A small spring and ball give a lock cylinder its click, and they sit in a bore that has to be closed from below. The bore is reamed to 3.1 mm in a brass leg, and its mouth is countersunk to 3.8 mm.

With the leg's underside as datum, the spring must rest on a seat 4.3 mm up. It is 2.8 mm across and pushes down with up to 5.1 N, many thousands of times over. Nothing may stand below the underside, because the cylinder slides through a close cutout in the lock. The closure is permanent and is fitted by hand at a bench, 20,000 a year, for damp indoor use.

A thread in a 3.1 mm bore would be slow to cut and could work loose, so this is a plain press fit. I turn the plug from C360 brass rod to 3.13 mm, js7, which is about 0.03 mm over the bore.

It is 4 mm long, so with its inner end at the 4.3 mm seat, the outer end lies 0.3 inside the underside. Each end has a lead-in 0.5 long that drops 0.2 on the radius. It starts straight in the bore, and the assembler need not look which way round it is.

That leaves 3 mm at full diameter. Even at a mere 10 MPa of grip and a friction of 0.1, it holds 10 × 0.1 × π × 3.1 × 3 = 29 N, over five times the spring's push.

The part in FreeCAD (millimetres):

```python
"""Closing plug. z = 0 is its outer end, 0.3 mm above the leg's underside; +z runs up the bore to the spring."""

import FreeCAD as App
import Part
from FreeCAD import Vector

DETENT_BORE_D = 3.1
PLUG_D = DETENT_BORE_D + 0.03
PLUG_L = 4
PLUG_LEAD_L, PLUG_LEAD_DROP = 0.5, 0.2  # lead-in at both ends

profile = Part.makePolygon([
    Vector(0, 0, 0),
    Vector(PLUG_D / 2 - PLUG_LEAD_DROP, 0, 0),
    Vector(PLUG_D / 2, 0, PLUG_LEAD_L),
    Vector(PLUG_D / 2, 0, PLUG_L - PLUG_LEAD_L),
    Vector(PLUG_D / 2 - PLUG_LEAD_DROP, 0, PLUG_L),
    Vector(0, 0, PLUG_L),
    Vector(0, 0, 0),
])
plug = Part.Face(profile).revolve(Vector(0, 0, 0), Vector(0, 0, 1), 360)

result = plug
Part.show(result)
```
